Six doors on a steel cabinet each hang between two fixed brackets, one above and one below. One bracket design should fit all twelve places.

From the pin's axis:
- The cabinet's side is 8 mm outboard, the front rail's face 20 mm behind, and the shut door's face 8 mm in front.
- The pin turns in a flanged bush, 10 mm outside, with a 3 mm shank.
- The rail has 8 mm holes 37 and 97 mm inboard. M5 screws come through them from inside the cabinet.

In height, from the midline between two doors:
- The rail's holes lie at 12.4 mm. The bush's flange begins at 3.4 mm, the door's 3 mm pivot plate at 4.5 mm and the door gasket at 22.5 mm.

Loads:
- The door weighs about 5.8 kg. At 220 degrees its pivot plate must stop against the bracket, 18 mm behind the axis, with 100 N at the door's edge, 590 mm out. Two brackets share this.
- The door's earth path runs through the bush.

Make 3,600 a year.

The pin sits close to the cabinet's side, but the screws must go further in. So the bracket is a 150 mm long angle, laser cut from 3 mm S235 and bent once. It has a 10 mm bush hole near each end, 134 mm apart, and two tapped M5 holes in the leaf, 60 mm apart. Only one bush hole is used at a time. The bush is a press fit, finer than a laser cuts, so the holes are cut small and reamed to 10 H7 after plating. The symmetry lets one part fit top and bottom, left and right.

The horizontal web is 28 mm deep and ends flush with the door's face. The leaf is 20 mm high, which leaves about 2 mm to the gasket.

The bracket's own end is the stop. Each bracket takes 100 N x 590 mm / 2, or 29.5 N m, and over 60 mm that pulls on one screw with about 490 N.

From 7 mm below the web's outer face, the leaf's ends are cut back by 3 mm. Uncut, the leaf's inner edge would touch the open door's skin just as the stop lands. Zinc plating keeps the surface conductive for the earth path.

CAD program (FreeCAD, mm):

```python
"""Hinge bracket. One bracket serves all four corners. Its leaf lies on the rail, clear of the gasket, and the end of its bend is the door's stop.
The origin lies midway between the axes of the two bush holes, on the web's outer face, 0.4 mm from the midline between two doors.
The bracket is drawn as it sits above a door, with +y to the front and +z up."""

import math

import FreeCAD as App
import Part
from FreeCAD import Vector

HINGE_T = 3
DEPTH = 650
DOOR_T, DOOR_GAP = 20, 8  # the gasket fills the gap
FRONT = DEPTH + DOOR_GAP + DOOR_T
PIN_IN = 8
BUSH_D = 10
BUSH_FLANGE = 1
PIN_Y = FRONT - PIN_IN
HINGE_L = 150
LEAF_H = 20
LEAF_SCREWS = (-30, 30)
LEAF_SCREW_Z = 12

reach = PIN_Y - DEPTH

# Folded sheet seen end-on
x = -HINGE_L / 2
inner = HINGE_T
outer = inner + HINGE_T
bend_y, bend_z = -reach + outer, -outer
diagonal = Vector(0, -math.sqrt(0.5), math.sqrt(0.5))
centre = Vector(x, bend_y, bend_z)

p1 = Vector(x, PIN_IN, 0)
p2 = Vector(x, bend_y, 0)
p3 = Vector(x, -reach, bend_z)
p4 = Vector(x, -reach, -LEAF_H)
p5 = Vector(x, -reach + HINGE_T, -LEAF_H)
p6 = Vector(x, -reach + HINGE_T, bend_z)
p7 = Vector(x, bend_y, -HINGE_T)
p8 = Vector(x, PIN_IN, -HINGE_T)

profile = Part.Wire([
    Part.LineSegment(p1, p2).toShape(),
    Part.Arc(p2, centre + diagonal * outer, p3).toShape(),
    Part.LineSegment(p3, p4).toShape(),
    Part.LineSegment(p4, p5).toShape(),
    Part.LineSegment(p5, p6).toShape(),
    Part.Arc(p6, centre + diagonal * inner, p7).toShape(),
    Part.LineSegment(p7, p8).toShape(),
    Part.LineSegment(p8, p1).toShape(),
])
bracket = Part.Face(profile).extrude(Vector(HINGE_L, 0, 0))

corners = [e for e in bracket.Edges
           if e.CenterOfMass.y > PIN_IN - 0.01 and e.Length < HINGE_T + 0.01]
bracket = bracket.makeFillet(PIN_IN - 2, corners)

cuts = []
for x in (-HINGE_L / 2, HINGE_L / 2):  # room for the open door's skin
    corner = Vector(x - HINGE_T, -reach - HINGE_T, -2 * HINGE_T - BUSH_FLANGE - LEAF_H)
    cuts.append(Part.makeBox(2 * HINGE_T, 2 * HINGE_T, LEAF_H, corner))
for x in (-HINGE_L / 2 + PIN_IN, HINGE_L / 2 - PIN_IN):
    cuts.append(Part.makeCylinder(BUSH_D / 2, HINGE_T + 2, Vector(x, 0, -HINGE_T - 1)))
for x in LEAF_SCREWS:
    cuts.append(Part.makeCylinder(5 / 2, HINGE_T + 2, Vector(x, -reach - 1, -LEAF_SCREW_Z), Vector(0, 1, 0)))  # M5

result = bracket.cut(cuts)
Part.show(result)
```
